Datum: the mouth plane, and the midpoint between the paired blades; x runs toward the third blade.

- Holds three crimped brass blades on a solenoid's leads and mates with a harness connector.
- Tabs 6.3 x 0.8 x 10.5 mm, tips 3.5 mm behind the mouth. The pair's inner faces are 4.2 mm apart; the third stands across, from x = 10.5 to 11.3.
- Behind each tab: a body 8.4 mm wide with a 3.8 x 3.4 mm window starting 12 mm from the tip, then crimps up to 5.3 mm wide and 4.2 mm high. The pair's crimps rise outward, the third's toward the pair. Blades go in from behind.
- Connector enters 12 mm: 14.8 mm wide from x = -4.5 to 7.7, then 10.8 mm wide to 15.2. Its latch, 5.6 mm wide at x = 17 to 18.6, hooks over an edge 16 mm from the mouth.
- Mating pushes blades back; unplugging pulls them forward.
- -30 to 100 °C, vibration. 50,000 a year.

Snapping the blades in by hand is quickest, so the housing needs springy plastic: PA6, moulded in one piece with a straight pull. A steady 100 °C is hard on PA6, and PA66 would be the safer grade.

A shroud 12.5 mm deep with 1.4 mm walls follows the connector's stepped outline, which also stops it from going in wrongly. Beside it a channel lets the latch through to hook behind the 16 mm edge.

Each tab passes a 6.55 mm slot that its 8.4 mm body cannot enter, and this shoulder takes the pull of unplugging. Against mating, a lance 3.2 mm wide, 1.1 mm thick and nearly 9 mm long drops a 0.7 mm barb into the blade's window. Bending it aside strains its root by about 2%, and a hollow behind gives it room. Two 30° ramps press each tab down over the barb and into its slot. The outside, the shroud and the cells have 0.5° of draft.

CAD program (FreeCAD, mm):

```python
"""Plug housing. The mouth is at z = 0. In each cell a lance snaps into the blade's window.
x = 0 is the housing's outer side at the mouth; the brief's datum, midway between the paired blades, is at x = 6.2 (PAIR_X)."""

from math import radians, sqrt, tan
import FreeCAD as App
import Part
from FreeCAD import Vector

SLIP = 0.1  # small margin at the hollows, and overlap where solids join
DRAFT, ROOT_EDGE = 0.5, 0.4  # of the mouldings
TAB_W = 6.3
TAB_L = 10.5
BLADE_T = 0.8
WINDOW_AT = 12
PLUG_L, PLUG_WALL, PLUG_EDGE = 34, 1.4, 0.8
WIDE_X, WIDE_W, WIDE_L, MID_X, MID_W, TAIL_X = 15.5, 18, 14, 23, 14, 19.5
RIB_X, RIB_W = 8.6, 16.6
LOCK_X, LOCK_W, LOCK_L = 26.5, 9, 16
SHOULDER_AT, SHOULDER_SLOPE = 18, 11
PAIR_X, PAIR_Y, CROSS_X, TAB_RECESS = 6.2, 2.1, 17.5, 3.5
SHROUD_L, CELL_W, CELL_HEIGHTS, CRIMP_ROOM, SLOT_PLAY = 12.5, 9, (3.3, 3.3, 5), (5.6, 4.4), 0.25
LANCE_W, LANCE_T, LANCE_ROOT, LANCE_GAP, BARB_H, BARB_L, CATCH_PLAY = 3.2, 1.1, 24.5, 1, 0.7, 2.8, 0.3
RAMP_W, RAMP_PITCH, RAMP_ANGLE = 1.2, 3.2, 30
CATCH_AT = TAB_RECESS + WINDOW_AT + CATCH_PLAY


def cell_planes():
    """Each blade's floor in the plug: x across the blade, y away from its floor, z toward the mouth."""
    up = Vector(0, 0, 1)
    return [
        App.Placement(Vector(PAIR_X, PAIR_Y, 0), App.Rotation(up, 0)),
        App.Placement(Vector(PAIR_X, -PAIR_Y, 0), App.Rotation(up, 180)),
        App.Placement(Vector(CROSS_X, 0, 0), App.Rotation(up, 90)),
    ]


def rectangle(x, y, width, height):
    """Corners of a rectangle, counterclockwise; x is its middle, y its lower side."""
    return [
        Vector(x - width / 2, y, 0),
        Vector(x + width / 2, y, 0),
        Vector(x + width / 2, y + height, 0),
        Vector(x - width / 2, y + height, 0),
    ]


def outline(corners, z, edge=0, inset=0):
    """Wire through counterclockwise right-angled corners, drawn inward by the inset; edge is the radius before that."""
    points, bends = [], []
    for i, corner in enumerate(corners):
        along = (corner - corners[i - 1]).normalize()
        onward = (corners[(i + 1) % len(corners)] - corner).normalize()
        turn = along.cross(onward).z  # 1 at outer corners, -1 at inner ones
        inward = onward - along
        point = corner + inward * (turn * inset) + Vector(0, 0, z)
        radius = edge - turn * inset
        points.append(point)
        bends.append((point - along * radius, point + inward * (radius * (1 - sqrt(0.5))), point + onward * radius))
    if not edge:
        return Part.makePolygon(points + points[:1])

    edges = []
    for i, (start, middle, end) in enumerate(bends):
        edges.append(Part.LineSegment(bends[i - 1][2], start).toShape())
        edges.append(Part.Arc(start, middle, end).toShape())
    return Part.Wire(edges)


def drafted(corners, at, length, edge=0):
    """A solid that starts at this depth and narrows toward the tail."""
    inset = length * tan(radians(DRAFT))
    return Part.makeLoft([outline(corners, -at, edge), outline(corners, -at - length, edge, inset)], True, True)


def across(profile, x, width):
    """A solid with this (y, z) profile, its width centred at x."""
    points = [Vector(x - width / 2, y, z) for y, z in profile]
    return Part.Face(Part.makePolygon(points + points[:1])).extrude(Vector(width, 0, 0))


def shoulder(x):
    """All beyond the slope by which the plug narrows toward its tail."""
    slope = tan(radians(SHOULDER_SLOPE))
    points = [
        Vector(x + SHOULDER_AT * slope, -PLUG_L, 0),
        Vector(x - (PLUG_L - SHOULDER_AT) * slope, -PLUG_L, -PLUG_L),
        Vector(2 * PLUG_L, -PLUG_L, -PLUG_L),
        Vector(2 * PLUG_L, -PLUG_L, 0),
    ]
    return Part.Face(Part.makePolygon(points + points[:1])).extrude(Vector(0, 2 * PLUG_L, 0))


def tail_hollow(corners, at):
    """A hollow that starts at this depth and widens toward the tail."""
    flare = (PLUG_L - at) * tan(radians(DRAFT))
    return Part.makeLoft([outline(corners, -at), outline(corners, -PLUG_L, inset=-flare)], True)


def plug_mouth():
    """All hollows that open toward the mating plug."""
    # the lances bend aside into these
    room_y = PAIR_Y - LANCE_T
    pair_room = drafted(rectangle(PAIR_X, -room_y, CELL_W, 2 * room_y), SHROUD_L, LANCE_ROOT - SHROUD_L)
    cross_x = MID_X - PLUG_WALL - CROSS_X - LANCE_T - 2 * SLIP
    cross_room = drafted(
        rectangle(CROSS_X + LANCE_T + cross_x / 2, -CELL_W / 2, cross_x, CELL_W), SHROUD_L, LANCE_ROOT - SHROUD_L
    ).cut(shoulder(MID_X - PLUG_WALL))

    side, x0 = [], PLUG_WALL
    for x, w in ((WIDE_X, WIDE_W), (MID_X, MID_W), (LOCK_X, LOCK_W)):
        side += [(x0, w / 2 - PLUG_WALL), (x - PLUG_WALL, w / 2 - PLUG_WALL)]
        x0 = x - PLUG_WALL
    corners = [Vector(x, -y, 0) for x, y in side] + [Vector(x, y, 0) for x, y in reversed(side)]
    shroud = drafted(corners, 0, SHROUD_L, ROOT_EDGE)

    # the mating latch hooks behind this channel
    channel_x = LOCK_X - MID_X - PLUG_WALL - 2 * SLIP
    channel_w = LOCK_W - 2 * PLUG_WALL - 4 * SLIP
    channel = drafted(
        rectangle(MID_X + channel_x / 2, -channel_w / 2, channel_x, channel_w), SHROUD_L, LOCK_L - SHROUD_L, ROOT_EDGE
    )
    hollows = [pair_room, cross_room, channel]

    for cell in cell_planes():
        slot_w, slot_end = TAB_W + SLOT_PLAY, TAB_RECESS + TAB_L
        slot = Part.makeBox(  # slot for the tab
            slot_w, BLADE_T + SLOT_PLAY, slot_end - SHROUD_L, Vector(-slot_w / 2, 0, -slot_end)
        )
        window = drafted(  # window ahead of the barb
            rectangle(0, -LANCE_T - 2 * SLIP, LANCE_W + 2 * LANCE_GAP, LANCE_T + 2 * SLIP + BLADE_T),
            SHROUD_L,
            CATCH_AT - SHROUD_L,
        )
        slits = [  # slits beside the lance
            drafted(
                rectangle(side * (LANCE_W + LANCE_GAP) / 2, -LANCE_T - 2 * SLIP, LANCE_GAP, LANCE_T + 4 * SLIP),
                CATCH_AT,
                LANCE_ROOT - CATCH_AT,
            )
            for side in (1, -1)
        ]
        for hollow in [slot, window] + slits:
            hollow.Placement = cell
            hollows.append(hollow)
    return shroud.multiFuse(hollows).removeSplitter()


stop = TAB_RECESS + TAB_L
blocks = []
for x0, x1, w, length in ((0, MID_X, MID_W, LANCE_ROOT + PLUG_WALL), (0, WIDE_X, WIDE_W, WIDE_L), (0, TAIL_X, MID_W, PLUG_L),
                          (0, LOCK_X, LOCK_W, LOCK_L), (PAIR_X - RIB_X / 2, PAIR_X + RIB_X / 2, RIB_W, PLUG_L)):
    block = drafted(rectangle((x0 + x1) / 2, -w / 2, x1 - x0, w), 0, length, PLUG_EDGE)
    if x1 == MID_X:
        block = block.cut(shoulder(MID_X))
    blocks.append(block)
plug = blocks[0].multiFuse(blocks[1:]).removeSplitter()

for cell, height in zip(cell_planes(), CELL_HEIGHTS):
    for room_w, room_h in ((CELL_W, height), CRIMP_ROOM):
        room = tail_hollow(rectangle(0, 0, room_w, room_h), stop)
        room.Placement = cell
        plug = plug.cut(room)

    barb = across(
        [(-SLIP, -CATCH_AT), (-SLIP, -CATCH_AT - BARB_L), (0, -CATCH_AT - BARB_L), (BARB_H, -CATCH_AT - BARB_H), (BARB_H, -CATCH_AT)],
        0,
        LANCE_W,
    )
    barb.Placement = cell
    plug = plug.fuse(barb)

    slot, top = BLADE_T + SLOT_PLAY, max(height, CRIMP_ROOM[1]) + SLIP
    for x in (RAMP_PITCH / 2, -RAMP_PITCH / 2):  # two ramps press the tab down over the barb and into its slot
        ramp = across(
            [(slot, -stop), (top, -stop - (top - slot) / tan(radians(RAMP_ANGLE))), (top, -stop)],
            x,
            RAMP_W,
        )
        ramp.Placement = cell
        plug = plug.fuse(ramp)
    plug = plug.removeSplitter()

# cored between the pair of cells
core_y = PAIR_Y - LANCE_T - 2 * SLIP
plug = plug.cut(tail_hollow(rectangle(PAIR_X, -core_y, CELL_W, 2 * core_y), LANCE_ROOT + PLUG_WALL))

result = plug.cut(plug_mouth()).removeSplitter()
Part.show(result)
```
